We need the seal that grips the cable in an outdoor gland. One size must pass a 12 mm cable when open, and close on anything down to 6 mm. It sits in a plastic basket of 17.1 mm bore whose fingers rise 9.4 mm from the seat and bend inward by up to 25° about their roots.

The seat, our datum, is the top of an upright lip: 12.5 mm inside, 14.4 mm outside, its outer edge chamfered. Round the lip runs a groove 1.9 mm deep, out to the 17.1 mm bore. Water at 5 bar gets between the fingers and must pass neither along the cable nor under the seal. The cable may be pulled outward with 30 N at 6 mm and 55 N at 12 mm. Temperature runs from -20 to +80 °C. Yearly need: 2,000,000.

The ring is a thick sleeve of chloroprene, about 60 Shore A, which stands weather and is soft enough for the fingers to close. It is injection moulded in 64 cavities.

The bore is 12.2 mm, to pass the 12 mm cable, and the outside is 17 mm, to slip into the basket. That section, 110 mm², would measure 13.3 mm outside when closed on a 6 mm cable. The fingers reach that about 1.9 / tan 25° = 4.1 mm above the seat, so the upper half does the gripping. The sleeve is 9.2 mm long and ends just below the tips of the open fingers.

Under the shoulder a thinner foot, 14 mm bore and 1.8 mm long, stretches 3 % over the lip. Water reaching its outside presses it tighter. Its outside is 16.4 mm, about 16.7 mm when stretched, so air can leave the groove during fitting. Chamfers of 0.3 mm ease the foot over the lip.

CAD program (build123d, mm):

```python
"""Sealing ring."""

from build123d import *

RING_D, RING_BORE, RING_L, RING_EDGE = 17, 12.2, 9.2, 0.2  # closed, it grips a 6 mm cable
FOOT_D, FOOT_BORE, FOOT_L, FOOT_EDGE = 16.4, 14, 1.8, 0.3  # stretched, the foot still clears its groove outside, so the air gets out

bore_r, foot_r, ring_r = RING_BORE / 2, FOOT_BORE / 2, RING_D / 2
with BuildPart() as ring:
    with BuildSketch(Plane.XZ) as wall:
        Polygon((bore_r, 0), (foot_r, 0), (foot_r, -FOOT_L), (FOOT_D / 2, -FOOT_L), (FOOT_D / 2, -FOOT_EDGE), (ring_r, 0),
                (ring_r, RING_L), (bore_r, RING_L), align=None)
        chamfer(wall.vertices().group_by(Axis.Y)[0] + wall.vertices().sort_by_distance((bore_r, 0))[:1], FOOT_EDGE)
        chamfer(wall.vertices().group_by(Axis.Y)[-1], RING_EDGE)
    revolve(axis=Axis.Z)

result = ring.part
```
